This part fixes a motor and its controller to the end of a drone's arm. Take the rotor's axis as x = 0, outward positive, and the tube's axis as z = 0.

The arm is a carbon tube, 40 mm outside with a 1.5 mm wall, ending at x = 43. It has level 3 mm cross holes at x = -9 and 9, and is notched on top for the leads. The controller box stands on you at z = 23.5; four M3 screws pass up through you into its lid at x = ±24, y = ±21, and its leads come down a 16 mm hole at x = 33. A lamp 47 mm across closes your outer end with two M3 screws at y = ±17.5, z = 17.

Reach no further inboard than x = -48, where a transport clip grips the tube.

The rotor lifts with 172 N and twists with 6.2 N m about its axis. It must stand level, and come off for repair. 1,800 a year.

Apart from holes, flutes and notches, this is one section along the tube, so I extrude it in 6063-T6 and saw it to 88 mm. It then ends at x = -44, clear of the transport clip.

The extrusion's 38.4 mm hole is bored to 40.1 mm from the inboard end. The last millimetre is left, and stops the tube at x = 43. The wall round the bore is about 3.5 mm, but the flutes for the M3 screws cut four windows through it, each about 6 mm wide and 18 mm high.

A 2 mm slit and four M4 pinch screws in a lug below close the bore on the tube over its whole length, without point loads on the carbon. Friction alone would not set the rotor level, so four M4 set screws with dog points enter the tube's cross holes.

The top is a flat saddle 50 mm wide for the box. The M3 screws' heads sit at z = 13, in flutes milled from below. The tube stands in the flutes' windows and blocks the heads' way, so these screws go in and out only with the clamp off the tube. The lead hole is drilled through the top, and the lamp's threads into the end face.

The part in CadQuery (millimetres):

```python
"""Pod clamp."""

import math
import cadquery as cq

CLEAR = {2.5: 2.9, 3: 3.4, 4: 4.5, 5: 5.5}  # clearance holes by thread
PITCH = {2.5: 0.45, 3: 0.5, 4: 0.7, 5: 0.8}
SEAT_D = 40.1
OUTER_END = 43
POD_L, POD_D, POD_SADDLE_W, POD_ROUND, POD_SLIT = 88, 47, 50, 1.5, 2
POD_HOLE = 38.4  # as extruded; it is bored to the tube's seat, and what is left at the outer end stops the tube
POD_SPOT, POD_SPOT_X = (3, 0.5), 35  # a drilled spot in each side: diameter and depth
POD_LUG, POD_RAIL = (16, -32), (54, 34, 3)  # lug: width, underside; rail: length, width, thickness
POD_PINCH_X, POD_PINCH_Z, POD_NOTCH = (-35, -9.5, 9.5, 35), -26.5, 9
POD_SCREWS, POD_FLUTE_D, POD_SEAT_Z = [(x, y) for x in (-24, 24) for y in (-21, 21)], 6.2, 13
POD_KEY_X = (-9, 9)
POD_KEY = (4, 5, 2.5, 1.25)
POD_CABLE_X = 33
POD_CABLE_D = 16
LAMP_SCREWS, LAMP_THREAD = [(-17.5, 17), (17.5, 17)], 6
SIDES = (-1, 1)


def tan(degrees):
    return math.tan(math.radians(degrees))


def turned(points):
    """A piece that is round about z, from its half section (radius, height)."""
    return cq.Workplane("XZ").polyline(points).close().revolve(360, (0, 0, 0), (0, 1, 0)).val()


def drilled_spot(d, depth):
    """A shallow blind hole down from z = 0, with the drill's point."""
    return turned([(0, 0), (d / 2, 0), (d / 2, -depth), (0, -depth - d / 2 / tan(59))])


def pod_extrusion():
    """The clamp as extruded: saddle, bore, pinch lug and foot rails."""
    (lug, low), (_, rail, thick) = POD_LUG, POD_RAIL
    r, base = POD_D / 2, POD_SEAT_Z - 0.5
    half_chord = math.sqrt(r**2 - base**2)
    saddle = (
        cq.Workplane("YZ", origin=(0, 0, (r + base) / 2))
        .rect(POD_SADDLE_W, r - base)
        .extrude(POD_L / 2, both=True)
        .edges("|X")
        .fillet(POD_ROUND)
    )
    barrel = (
        cq.Workplane("YZ")
        .moveTo(half_chord, base)
        .threePointArc((0, -r), (-half_chord, base))
        .close()
        .extrude(POD_L / 2, both=True)
    )
    web = cq.Workplane("YZ", origin=(0, 0, low / 2)).rect(lug, -low).extrude(POD_L / 2, both=True)
    foot = (
        cq.Workplane("YZ", origin=(0, 0, low + thick / 2))
        .rect(rail, thick)
        .extrude(POD_L / 2, both=True)
        .edges("|X")
        .fillet(1)
    )
    bore = cq.Workplane("YZ").circle(POD_HOLE / 2).extrude(POD_L, both=True)
    return barrel.union(saddle).union(web).union(foot).cut(bore)


def pod_rail_cuts():
    """Where the foot rails are milled away: at both ends, and for the pinch screws."""
    length, rail, thick = POD_RAIL
    y = (POD_LUG[0] + rail) / 2
    floor = cq.Workplane("XY", origin=(0, 0, POD_LUG[1]))
    notches = (
        floor.pushPoints([(x, s * y) for x in POD_PINCH_X[1:3] for s in SIDES])
        .rect(POD_NOTCH, rail)
        .extrude(thick + 0.5)
        .edges("|Z")
        .fillet(2.1)
    )
    ends = (
        floor.rarray(length + POD_L, 2 * y, 2, 2)
        .rect(POD_L, rail)
        .extrude(thick + 0.5)
        .edges("|Z")
        .fillet(2.1)
    )
    return notches.union(ends)


def blind_depth(d, thread):
    """To the drill's point: the core hole goes three pitches deeper than the thread."""
    return thread + 3 * PITCH[d] + (d - PITCH[d]) / 2 / tan(59)


def tapped(d, depth):
    """A blind tapped hole down from z = 0."""
    core, drilled = (d - PITCH[d]) / 2, depth + 3 * PITCH[d]
    return turned([(0, 0), (d / 2, 0), (d / 2, -depth), (core, -depth), (core, -drilled), (0, -blind_depth(d, depth))])


lug, low = POD_LUG
clamp = pod_extrusion()

seat = (
    cq.Workplane("XY")
    .polyline([
        (-POD_L / 2, 0),
        (-POD_L / 2, SEAT_D / 2 + 0.8),
        (0.8 - POD_L / 2, SEAT_D / 2),
        (OUTER_END, SEAT_D / 2),
        (OUTER_END, 0),
    ])
    .close()
    .revolve(360, (0, 0, 0), (1, 0, 0))
)
clamp = clamp.cut(seat)

for s in SIDES:
    side = cq.Plane(origin=(POD_SPOT_X, s * POD_D / 2, 0), xDir=(1, 0, 0), normal=(0, s, 0))
    clamp = clamp.cut(drilled_spot(*POD_SPOT).moved(cq.Location(side)))

slit = cq.Workplane("XY", origin=(0, 0, low)).rect(POD_L, POD_SLIT).extrude(-low)
clamp = clamp.cut(slit).cut(pod_rail_cuts())

screw_seats = cq.Workplane("XY", origin=(0, 0, POD_SEAT_Z)).pushPoints(POD_SCREWS)
clamp = clamp.cut(screw_seats.circle(POD_FLUTE_D / 2).extrude(low - POD_SEAT_Z))
clamp = clamp.cut(screw_seats.circle(CLEAR[3] / 2).extrude(POD_D / 2))

cable = cq.Workplane("XY").center(POD_CABLE_X, 0).circle(POD_CABLE_D / 2).extrude(POD_D)
clamp = clamp.cut(cable)

keys = cq.Workplane("XZ").pushPoints([(x, 0) for x in POD_KEY_X]).circle(POD_KEY[0] / 2).extrude(POD_D, both=True)
clamp = clamp.cut(keys)

pinch = cq.Workplane("XZ").pushPoints([(x, POD_PINCH_Z) for x in POD_PINCH_X])
clamp = clamp.cut(pinch.circle(CLEAR[4] / 2).extrude(lug / 2))
clamp = clamp.cut(pinch.circle(4 / 2).extrude(-lug / 2))

for y, z in LAMP_SCREWS:
    end = cq.Plane(origin=(POD_L / 2, y, z), xDir=(0, 1, 0), normal=(1, 0, 0))
    clamp = clamp.cut(tapped(3, LAMP_THREAD).moved(cq.Location(end)))

result = clamp
```
